Outer half of the driven wheel of a tracked toy car, with the hub. Datum: the wheel's axis and the track's mid-plane; z outward, millimetres.
- Shaft: 7.5 hexagon from z -6 to 0.1, behind it a 9 mm journal. A 2.3 x 8 screw with a 7 mm washer head goes into its end, where a small moulding stub may stand at radius 2.3.
- The gearbox's bearing ends at z -6.4.
- The inner half of the wheel meets this one's rim at z 0. Its web lies at z -4.3 to -5.5, with an 11.8 hole that the hub passes through and two 2.3 x 6 screws from inside at radius 11.3, opposite each other.
- The track runs on a keel along its inside, 17.8 in radius as moulded, to be stretched by 0.5. Its band reaches z 6.2; 24 lugs at 10.3 pitch overhang it to z 9.5, with gaps of 3.4 between them.
- A fixed block stands 22 from the axis.
- Torque 32 mN m; falls of a 0.3 kg car from 0.5 m.
- 200,000 a year, two for each car.

The lugs overhang the band, so the rim itself can be the sprocket. Twelve spikes stand at its outer edge, reach a radius of 20.7 mm and push in the gaps between lugs. They clear the fixed block by 1.3 mm. A blade behind each spike ends 0.2 mm from the band's edge and keeps the track from walking off. The rim falls from 18.5 mm at its edge to 18.3 at the track's middle, where it gives the keel its stretch.

PA6 is tough, which suits knocks on spikes and rim, and moulds in one shot with 1.2 mm walls. The face is dished, with six pockets between spokes that tie rim to hub. Only round the screw's well is it thick: 3.9 mm at the pockets' inner ends, over three times the wall. The wheel must be gated at the hub, so that pressure still reaches these lumps as they set; otherwise they sink or hold voids.

The hub has a hexagon socket, 7.6 mm across flats, with a chamfer at its mouth. The screw bears on a 1.2 mm floor, deep in a 7.5 mm well, where it is out of harm's way. A shallow ring groove in the socket's end clears the stub on the shaft, so the wheel seats fully. Two bosses behind the face reach to z -4.3 for the inner half's screws.

The model, in CadQuery:

```python
"""Drive wheel."""

import math
import cadquery as cq

DRAFT, LEAST_DRAFT = 1, 0.6
PILOT_D = 1.8
CLEAR_D = 2.6
BOSS_D = 5
SPIKES = 12
SPIKE_STEP = 360 / SPIKES
TRACK_R, TRACK_STRETCH = 18, 0.5  # the track's inner face as moulded, and how far the rims stretch it
RIM_R, SPIKE_R, DISH_R = TRACK_R + TRACK_STRETCH, 20.7, 15.3
WHEEL_HALF, WHEEL_WALL, RIM_DRAFT = 8.9, 1.2, 0.2
DISH = [(DISH_R, WHEEL_HALF), (12.3, 6.3), (8.2, 6.3), (5.2, WHEEL_HALF + 0.2)]  # radius and height
DISH_BLEND = 3.5
POCKETS, POCKET_Z, POCKET_R = 6, 3.6, 1
POCKET = [(7.6, 1.8), (12, 3.5), (14.6, 3.5)]  # radius and half width
HUB_D, HUB_BORE, HUB_END = 11.6, 7.5, -5.9
DRIVE_SEAT = 1.3
HEX_AF = 7.5  # of the drive shaft
GATE_R, GATE_GROOVE_W, GATE_GROOVE_DEEP = 2.3, 1.2, 0.2  # the gate's stub on the shaft's end lies in a groove of the wheel's socket
WEB_Z = -4.3
WHEEL_SCREW_R = 11.3
BAND_HALF = 6.2
SHAFT_D = 9


def polar(r, angle):
    return r * math.cos(math.radians(angle)), r * math.sin(math.radians(angle))


def post(x, y, z0, z1, d, draft=DRAFT):
    """An upright peg, d across at z0 and narrowing toward z1."""
    length = abs(z1 - z0)
    return cq.Solid.makeCone(d / 2, d / 2 - length * math.tan(math.radians(draft)), length, cq.Vector(x, y, z0), cq.Vector(0, 0, z1 - z0))


def pilot(x, y, z0, z1):
    """The cored hole for a self-tapping screw, with its mouth at z0."""
    return post(x, y, z0, z1, PILOT_D, LEAST_DRAFT)


def spikes():
    """The sprocket teeth on one rim."""
    root, flank, tip = (RIM_R - 0.6, 3.4), (RIM_R + 0.7, 1.35), (SPIKE_R - 0.3, 0.45)
    below = lambda p: (p[0], -p[1])
    spike = (
        cq.Workplane("XY", origin=(0, 0, WHEEL_HALF - 1.5))
        .moveTo(*below(root))
        .threePointArc(below(flank), below(tip))
        .threePointArc((SPIKE_R, 0), tip)
        .threePointArc(flank, root)
        .close()
        .extrude(1.5)
    )
    # its blade guides the band's edge
    blade = [(RIM_R - 0.6, 2), (flank[0], flank[1] - 0.2), (tip[0], tip[1] - 0.05)]
    spike = spike.union(
        cq.Workplane("XY", origin=(0, 0, BAND_HALF + 0.2))
        .polyline([below(p) for p in blade] + blade[::-1])
        .close()
        .extrude(WHEEL_HALF - 1.7 - BAND_HALF)
    )
    return cq.Workplane("XY").polarArray(0, 0, 360, SPIKES).eachpoint(lambda loc: spike.val().moved(loc))


def pockets(grow, z0, z1):
    """The six pockets between the spokes, or grown by a wall, their backs."""
    inner = HUB_D / 2 - 0.6 if grow else POCKET[0][0]  # the backs run into the hub
    half = [(inner, POCKET[0][1] + 0.3 * grow), (POCKET[1][0] - 0.2 * grow, POCKET[1][1] + grow), (POCKET[2][0] + grow, POCKET[2][1] + grow)]
    outline = [(r, -w) for r, w in half] + half[::-1]
    face = cq.Sketch().polygon(outline + outline[:1])
    if not grow:
        face = face.vertices().fillet(POCKET_R).reset()
    down = cq.Plane(origin=(0, 0, z0), xDir=(1, 0, 0), normal=(0, 0, -1))
    one = cq.Workplane(down).placeSketch(face).extrude(z0 - z1, taper=DRAFT)
    return cq.Workplane("XY").polarArray(0, SPIKE_STEP / 2, 360, POCKETS).eachpoint(lambda loc: one.val().moved(loc))


WHEEL_SCREWS = [polar(WHEEL_SCREW_R, SPIKE_STEP / 2 + 180 * k) for k in range(2)]
RIM_INSIDE = RIM_R - WHEEL_WALL - RIM_DRAFT

# the outer half of a wheel, with the hub's well down to the seat
under = [(r + 0.45 * WHEEL_WALL * way, z - WHEEL_WALL) for (r, z), way in zip(DISH[:3], (1, 1, -1))]
outline = [
    (0, DRIVE_SEAT),
    (HUB_BORE / 2 - 0.1, DRIVE_SEAT),
    (HUB_BORE / 2, DISH[-1][1]),
    *DISH[::-1],
    (RIM_R, WHEEL_HALF),
    (RIM_R - RIM_DRAFT, 0),
    (RIM_INSIDE + RIM_DRAFT, 0),
    (RIM_INSIDE, WHEEL_HALF - WHEEL_WALL),
    *under,
    (HUB_D / 2 + 0.1, under[-1][1]),
    (HUB_D / 2 - 0.05, HUB_END + 0.2),
    (HUB_D / 2 - 0.25, HUB_END),
    (0, HUB_END),
]
profile = cq.Sketch().polygon(outline + outline[:1])
for corner, r in (
    (DISH[1], DISH_BLEND),
    (DISH[2], DISH_BLEND),
    (under[1], DISH_BLEND + WHEEL_WALL),
    (DISH[3], 1.2),
    ((HUB_BORE / 2, DISH[3][1]), 0.4),
):
    profile = profile.vertices(cq.selectors.NearestToPointSelector((*corner, 0))).fillet(r).reset()
wheel = cq.Workplane("XZ").placeSketch(profile).revolve(360, (0, 0, 0), (0, 1, 0))
wheel = wheel.union(spikes())

# the pockets' backs
backs = (
    cq.Workplane("XZ")
    .polyline([(0, 0), (RIM_R - 0.5, 0), (RIM_R - 0.5, WHEEL_HALF - 0.5), *((r, z - 0.5) for r, z in DISH[:3]), (0, DISH[2][1] - 0.5)])
    .close()
    .revolve(360, (0, 0, 0), (0, 1, 0))
    .intersect(pockets(1.1, WHEEL_HALF, POCKET_Z - WHEEL_WALL))
)
wheel = wheel.union(backs).cut(pockets(0, WHEEL_HALF, POCKET_Z))

for x, y in WHEEL_SCREWS:
    wheel = wheel.union(post(x, y, POCKET_Z - WHEEL_WALL, WEB_Z, BOSS_D + 0.1))
    wheel = wheel.cut(pilot(x, y, WEB_Z, WEB_Z + 5.8))

# the drive shaft's hexagon socket and its screw's hole
socket = (
    cq.Workplane("XY", origin=(0, 0, HUB_END))
    .polygon(6, 2 * (HEX_AF + 0.1) / math.sqrt(3))
    .extrude(DRIVE_SEAT - WHEEL_WALL - HUB_END, taper=LEAST_DRAFT)
)
socket_end = cq.Workplane("XY", origin=(0, 0, DRIVE_SEAT - WHEEL_WALL))
wheel = wheel.cut(socket).cut(socket_end.circle(CLEAR_D / 2).extrude(WHEEL_WALL))
wheel = wheel.cut(post(0, 0, HUB_END, HUB_END + 1, SHAFT_D + 0.4, 45))  # lead-in

groove = (
    cq.Workplane("XY", origin=(0, 0, DRIVE_SEAT - WHEEL_WALL))
    .circle(GATE_R + GATE_GROOVE_W / 2)
    .circle(GATE_R - GATE_GROOVE_W / 2)
    .extrude(GATE_GROOVE_DEEP)
)
wheel = wheel.cut(groove)

result = wheel
```
